In a robot vacuum cleaner the fan hangs on rubber mounts and blows down into a fixed exhaust shaft. This gasket seals the joint, without passing the fan's vibration on to the body.

Measured from the shaft's centre, the opening is 32.5 x 29.5 mm, with a rim 1.55 mm wide and rounded corners. The fan housing's flat underside lies 2 mm above that rim. Its outlet hole stays within 13 mm of the centre along the length and 12 mm across. The fan may sit a few tenths of a millimetre off its place. Air passes at slight overpressure, with traces of fine dust. Plan for 100,000 a year.

Soft closed-cell EPDM sponge seals at very little force, so the fan stays free on its mounts. A 3 mm sheet squeezed to 2 mm, by a third, presses with about 12 kPa. On the rim that makes 125 x 1.55 mm x 0.012 = 2.3 N.

A thinner sheet would lose its squeeze sooner where the heights of shaft and housing vary: a 2.5 mm one is squeezed by only 0.5 mm in this gap, against 1 mm here. When the mounts settle, the fan sinks toward the rim and squeezes the ring more.

The ring follows the middle of the rim and is 3.2 mm wide, so it overlaps the rim by 0.7 mm outside and 0.9 mm inside. That takes up the fan's misplacement. Its opening, 30.6 x 27.6 mm, stays clear of the outlet hole.

It is cut on a steel-rule die and has an adhesive back. It goes onto the fan's housing first, and the joint then closes when the fan is lowered into place.

The part in FreeCAD (millimetres):

```python
"""Exhaust gasket."""

import FreeCAD as App
import Part
from FreeCAD import Vector

WALL = 1.8
GASKET_T = 3.0
GASKET_W = 3.2
FAN_Y = 86.0
VENT_AT = (67, 82)
EXHAUST_FOAM = (32.0, 29.0, 5.0)  # foam pad at the foot of the shaft; its length and width are the shaft's inside there


def rect(w, d, thickness, at=(0, 0), r=0):
    box = Part.makeBox(w, d, thickness, Vector(at[0] - w / 2, at[1] - d / 2, 0))
    if r:
        box = box.makeFillet(r, [e for e in box.Edges if e.BoundBox.ZLength > thickness / 2])
    return box


def shaft_rim(grow=0.0):
    """The middle of the exhaust shaft's rim, about the blower's axis."""
    w, d, _ = EXHAUST_FOAM
    return rect(w + WALL + 2 * grow, d + WALL + 2 * grow, GASKET_T, (VENT_AT[0], VENT_AT[1] - FAN_Y), 3 + grow)


outer = shaft_rim(GASKET_W / 2)
hole = shaft_rim(-GASKET_W / 2)

result = outer.cut(hole)
Part.show(result)
```
